The shoulder drive of a robot arm, 800 a year, needs a body that joins its motor to the reducer in front. The reducer is Ø170 mm, has a Ø137 mm recess to be centred by, and is fixed to the arm's housing by twelve M6 screws on a 158 mm circle that pass through this part. On the same circle the reducer has two opposite holes for M3 screws, each midway between two M6 holes. The housing's Ø170 mm seat has a 3 mm dowel on a 150 mm circle; behind it a Ø131 mm hole leaves room for the motor. The stator measures Ø115 mm and 38 mm long over its end turns, with 6 mm of winding at each end. The shaft's front bearing is 30 × 42 × 7 mm, and a 30 × 40 × 4 mm seal must keep gear grease from the motor. A rear cover with a Ø115 mm spigot and four M3 screws closes the drive. The joint passes 400 Nm and the motor 4.9 Nm, in a shut housing without a fan.

Reducer, bearing and stator must share one axis, so their seats belong in one turned part. I take 6061-T6, which also leads the motor's heat out to the housing.

A flange of Ø170 × 7 mm is clamped between reducer and housing. The 400 Nm crosses it as 400 / (12 × 0.079) = 420 N per M6 screw, which friction holds. Two M3 threads let the reducer be fixed on the bench before the drive goes in, and a dowel hole sets its angle.

In front, a 1.2 mm spigot centres the reducer. The 12 mm front wall holds seal and bearing one behind the other, with a ledge between them.

Behind it, a tube of Ø130 mm leaves 7.5 mm of wall round the stator, enough for the rear cover's M3 threads. The stator's core stops on a 1.5 mm step, so its end turns stay 1 mm clear of the front wall. It is bonded in.

CAD program (CadQuery, mm):

```python
"""Stator carrier 40. Holds the stator, the front bearing and the shaft seal, and carries the reducer on its spigot."""

import math
import cadquery as cq

LEAD_IN = 0.5
PILOT_PLAY = 0.04
PRESS = 0.02
CLEAR = {2: 2.4, 3: 3.4, 4: 4.5, 5: 5.5, 6: 6.6, 12: 13.5}
PITCH = {2: 0.4, 3: 0.5, 4: 0.7, 5: 0.8, 6: 1}
outer_ring, bearing_d, seal_d = 38.2, 42, 40
unit_screw = (3, 10)
BEARING_W = 7
SEAL_W = 4
FRONT_WALL = 12
SPIGOT_H = 1.2
SEAT_DOWEL = (3, 10)
DOWEL_AT = 90

# z = 0 is the reducer's back, +z the output
race_d, race_pcd, dowel_pcd, spline_d = 170, 158, 150, 135
screw, screws = 6, 12
flange, carrier_d, stator_d, stack, winding = 7, 130, 115, 26, 6
stator_front = -FRONT_WALL - 1
stator_rear = stator_front - stack - 2 * winding
carrier_rear = stator_rear - 1
rear_pcd = (carrier_d + stator_d) / 2


def broken(points):
    """A half section (r, z); a third number breaks that corner with a chamfer."""
    out = []
    for before, here, after in zip(points[-1:] + points[:-1], points, points[1:] + points[:1]):
        for other in (before, after) if len(here) > 2 else (None,):
            share = here[2] / math.dist(here[:2], other[:2]) if other else 0
            out.append(tuple(a + (b - a) * share for a, b in zip(here[:2], other or here)))
    return out


seat = stator_front - winding
bearing, ledge, pilot = bearing_d / 2, outer_ring / 2 + 0.2, (spline_d + 2 - PILOT_PLAY) / 2
carrier_section = [
    (seal_d / 2, SPIGOT_H, LEAD_IN),
    (pilot, SPIGOT_H, 0.3),
    (pilot, 0),
    (race_d / 2, 0, LEAD_IN),
    (race_d / 2, -flange, LEAD_IN),
    (carrier_d / 2, -flange),
    (carrier_d / 2, carrier_rear, LEAD_IN),
    (stator_d / 2, carrier_rear, LEAD_IN),
    (stator_d / 2, seat),
    (stator_d / 2 - 1.5, seat),
    (stator_d / 2 - 1.5, -FRONT_WALL),
    (bearing, -FRONT_WALL, LEAD_IN),
    (bearing, BEARING_W - FRONT_WALL),
    (ledge, BEARING_W - FRONT_WALL),
    (ledge, SPIGOT_H - SEAL_W),
    (seal_d / 2, SPIGOT_H - SEAL_W),
]

carrier = cq.Workplane("XZ").polyline(broken(carrier_section)).close().revolve(360, (0, 0, 0), (0, 1, 0))

race_holes = cq.Workplane("XY").polarArray(race_pcd / 2, 180 / screws, 360, screws).circle(CLEAR[screw] / 2).extrude(-flange)
unit_holes = cq.Workplane("XY").polarArray(race_pcd / 2, 0, 360, 2).circle(unit_screw[0] / 2).extrude(-flange)
seat_dowel_hole = (
    cq.Workplane("XY")
    .polarArray(dowel_pcd / 2, DOWEL_AT, 360, 1)
    .circle((SEAT_DOWEL[0] + PRESS) / 2)
    .extrude(-flange)
)
carrier = carrier.cut(race_holes).cut(unit_holes).cut(seat_dowel_hole)

# Blind threads, with their core holes three pitches deeper.
rear_holes = cq.Workplane("XY", origin=(0, 0, carrier_rear)).polarArray(rear_pcd / 2, 45, 360, 4)
carrier = carrier.cut(rear_holes.circle(3 / 2).extrude(8))
carrier = carrier.cut(rear_holes.circle((3 - PITCH[3]) / 2).extrude(8 + 3 * PITCH[3]))

result = carrier
```
